Twelve copper bars switch the current in a small 12 V motor. Your part holds them on the shaft, insulated from it and each other.

Take the bars' rear ends as zero, forward positive. The bars are 13 mm long and 5 mm wide, evenly spaced, with their inner faces 10 mm from the axis. They are skimmed to 11 mm radius after assembly. Two brushes run on them and may touch only copper. Each bar has a claw at both ends, bent inward to 6.5 mm radius and reaching 2.8 mm past the bar. A rear hook is closed on the winding's wire with a hot electrode.

The shaft's seat is 11.03 mm across and ends forward in a shoulder at 17 mm. The winding begins at -4.5 mm.

The bars must not shift at up to 3,000 rpm and -20 to 50 °C. We need 50,000 a year.

Holding twelve loose bars in exact places is easiest if the body is moulded round them. Phenolic (bakelite) insulates, and as a thermoset it doesn't melt when the hooks are closed hot.

- **Length.** The body runs from -4 to 17 mm, 4 mm past the bars at each end. That covers the claws with 4 - 2.8 = 1.2 mm of resin, so they are locked in. The front end meets the shaft's shoulder, and the rear end stays 0.5 mm clear of the winding.
- **Outside.** The radius is 10.5 mm at the bars' rear ends. There the resin stays 0.5 mm below the brushes. The bars are flat, so at their sides it grips only the lower √(10.5² - 2.5²) - 10 = 0.2 mm. From that plane it tapers by 0.6° both ways, to leave the mould, and so grips less than 0.1 mm at the bars' front ends. It is the claws that hold the bars.
- **Bore.** It is reamed to 11 mm, for a press fit of 0.03 mm on the seat. About 6.5 - 5.5 = 1 mm of resin remains between the claws and the steel shaft, ample at 12 V.

The part in CadQuery (millimetres):

```python
"""Commutator body."""

from math import cos, radians, sin, tan
import cadquery as cq

COMM_BORE = 11
SLOTS = 12
BAR_L = 13
BAR_W = 5
BAR_T = 1.21
BAR_BEND = 1
COMM_R = 11
SKIM = 0.2
TANG_W, TANG_ROOT, TANG_L, TANG_ANGLE, COMM_BODY_R, COMM_LIP = 1.9, 0.6, 1.3, 140, 10.5, 4


def slope(angle):
    return tan(radians(angle))


def make_tang(y, z, way, side):
    """A bent strip that leaves the bar's end at z, up or down by way, and curls outward (side 1) or inward (-1)."""
    middle, bend = COMM_R + SKIM - BAR_T / 2, BAR_BEND + BAR_T / 2
    inner, outer = BAR_BEND, BAR_BEND + BAR_T

    def at(radius, angle, along=0):
        a = radians(angle)
        return (
            middle + side * (bend - radius * cos(a) + along * sin(a)),
            z + way * (TANG_ROOT + radius * sin(a) + along * cos(a)),
        )

    return (
        cq.Workplane("XZ", origin=(0, y, 0))
        .moveTo(*at(inner, 0, -TANG_ROOT))
        .lineTo(*at(inner, 0))
        .threePointArc(at(inner, TANG_ANGLE / 2), at(inner, TANG_ANGLE))
        .lineTo(*at(inner, TANG_ANGLE, TANG_L))
        .lineTo(*at(outer, TANG_ANGLE, TANG_L))
        .lineTo(*at(outer, TANG_ANGLE))
        .threePointArc(at(outer, TANG_ANGLE / 2), at(outer, 0))
        .lineTo(*at(outer, 0, -TANG_ROOT))
        .close()
        .extrude(TANG_W / 2, both=True)
    )


def make_commutator_bar():
    """Copper strip; a claw at each end is bent back into the resin, and the wire's hook stands beside the first."""
    middle, aside = COMM_R + SKIM - BAR_T / 2, (BAR_W - TANG_W) / 2
    bar = cq.Workplane("XY", origin=(middle, 0, 0)).box(BAR_T, BAR_W, BAR_L, centered=(True, True, False))
    for y, z, way, side in ((aside, 0, -1, 1), (-aside, 0, -1, -1), (0, BAR_L, 1, -1)):
        bar = bar.union(make_tang(y, z, way, side))
    return bar


bore = COMM_BORE
top = BAR_L + COMM_LIP

result = (
    cq.Workplane("XZ")
    .polyline([
        (bore / 2, -COMM_LIP),
        (COMM_BODY_R - COMM_LIP * slope(0.6), -COMM_LIP),
        (COMM_BODY_R, 0),
        (COMM_BODY_R - top * slope(0.6), top),
        (bore / 2, top),
    ])
    .close()
    .revolve(360, (0, 0, 0), (0, 1, 0))
)

bar = make_commutator_bar()
for i in range(SLOTS):
    result = result.cut(bar.rotate((0, 0, 0), (0, 0, 1), i * 360 / SLOTS))
```
